Design the shaft on which a drone camera's yoke rolls. It bolts to the yoke's face, z 0, by four M2 screws coming from the yoke on a 14.2 mm circle, and centres in a 10 mm hole 2.2 mm deep. A magnet ring, 31 mm inside and 32.4 mm outside, is bonded on from z 0.5; the motor's end turns begin at z 1.9, outside 21 mm. Two bearings, 10 x 19 x 5 mm with inner rings 12.9 mm across, stand at z 3.6 to 8.6 and 19 to 24, with a spacer between, and are clamped by an M10 x 0.75 nut 2 mm thick. Wires pass through in a guard tube of 7.5 mm outside diameter. The camera overhangs, and bends the shaft with 5.1 N m at the first bearing; the motor adds 0.15 N m. It works outdoors, and 4,000 a year are needed.

The guard tube and the bearings leave little choice in the middle: a 7.6 mm bore in a 10 mm journal. The question is whether aluminium will do. The section modulus is 65 mm³, so 5.1 N m makes 78 MPa, against about 275 MPa yield for 6061-T6. Steel would only add mass, so I turn it from aluminium bar.

At the yoke's end, a 9.96 mm pilot 1.5 mm long centres the flange. The flange has a 32.4 mm lip, 0.5 mm thick, that stops the magnet ring, and a 30.96 mm seat inside it for the bond. Its web is 1.5 mm thick, which clears the end turns by 0.4 mm. Within 19 mm it thickens to 3 mm, to give the four M2 threads their length.

A 12 mm shoulder up to z 3.6 bears on the inner ring only. The thread runs from z 23.2 to 26.4: it starts under the last bearing, so the nut always clamps the ring.

The part in OpenSCAD (millimetres):

```openscad
// Roll shaft. The yoke's face lies at z -7 here: add 7 to a z of the finished part to get the brief's.

$fn = 96;
eps = 0.01;

M2 = 2;
LEAD_IN = 0.3;
FIT = 0.04;  // off the diameters of the pilot and of the seat on which the magnet ring is bonded
ROLL_LONGER = 7;
ROTOR_FACE_T = 3;
ROTOR_WEB_T = 1.5;
ROTOR_LIP_T = 0.5;
ROTOR_OD = 32.4;
ROTOR_SEAT_D = 31;
ROTOR_BOSS_D = 19;
PILOT_D = 10;
PILOT_H = 1.5;
ROTOR_PCD = 14.2;
SHAFT_D = 10;
SHAFT_BORE = 7.6;
SHAFT_SHOULDER_D = 12;
SHAFT_THREAD = [16.2, 19.4];
HUB_START = 3.6;

CORNERS = [45, 135, 225, 315];

// A solid turned from (diameter, position) points.
module turned(points) {
    rotate_extrude()
        polygon([for (p = points) [p[0] / 2, p[1]]]);
}

function shaft_outside(longer) =
    let (
        pilot = PILOT_D - FIT,
        seat = ROTOR_SEAT_D - FIT,
        flange = [
            [pilot - 0.6, -PILOT_H],
            [pilot, LEAD_IN - PILOT_H],
            [pilot, 0],
            [ROTOR_OD, 0],
            [ROTOR_OD, ROTOR_LIP_T],
            [seat, ROTOR_LIP_T],
            [seat, ROTOR_WEB_T - 0.2],
            [seat - 0.4, ROTOR_WEB_T],
            [ROTOR_BOSS_D, ROTOR_WEB_T],
            [ROTOR_BOSS_D, ROTOR_FACE_T],
            [SHAFT_SHOULDER_D, ROTOR_FACE_T],
            [SHAFT_SHOULDER_D, HUB_START],
            [SHAFT_D, HUB_START]
        ]
    )
    concat(
        [for (p = flange) [p[0], p[1] - longer]],
        [[SHAFT_D, SHAFT_THREAD[1] - 0.5], [SHAFT_D - 1, SHAFT_THREAD[1]]]
    );

module shaft(longer) {
    start = -PILOT_H - longer;
    end = SHAFT_THREAD[1];
    inside = [
        [SHAFT_BORE + 2 * LEAD_IN, end],
        [SHAFT_BORE, end - LEAD_IN],
        [SHAFT_BORE, start + LEAD_IN],
        [SHAFT_BORE + 2 * LEAD_IN, start]
    ];

    difference() {
        turned(concat(shaft_outside(longer), inside));
        for (a = CORNERS)
            rotate(a)
                translate([ROTOR_PCD / 2, 0, -longer - eps])
                    cylinder(d = M2, h = ROTOR_FACE_T + 2 * eps);
    }
}

shaft(ROLL_LONGER);
```
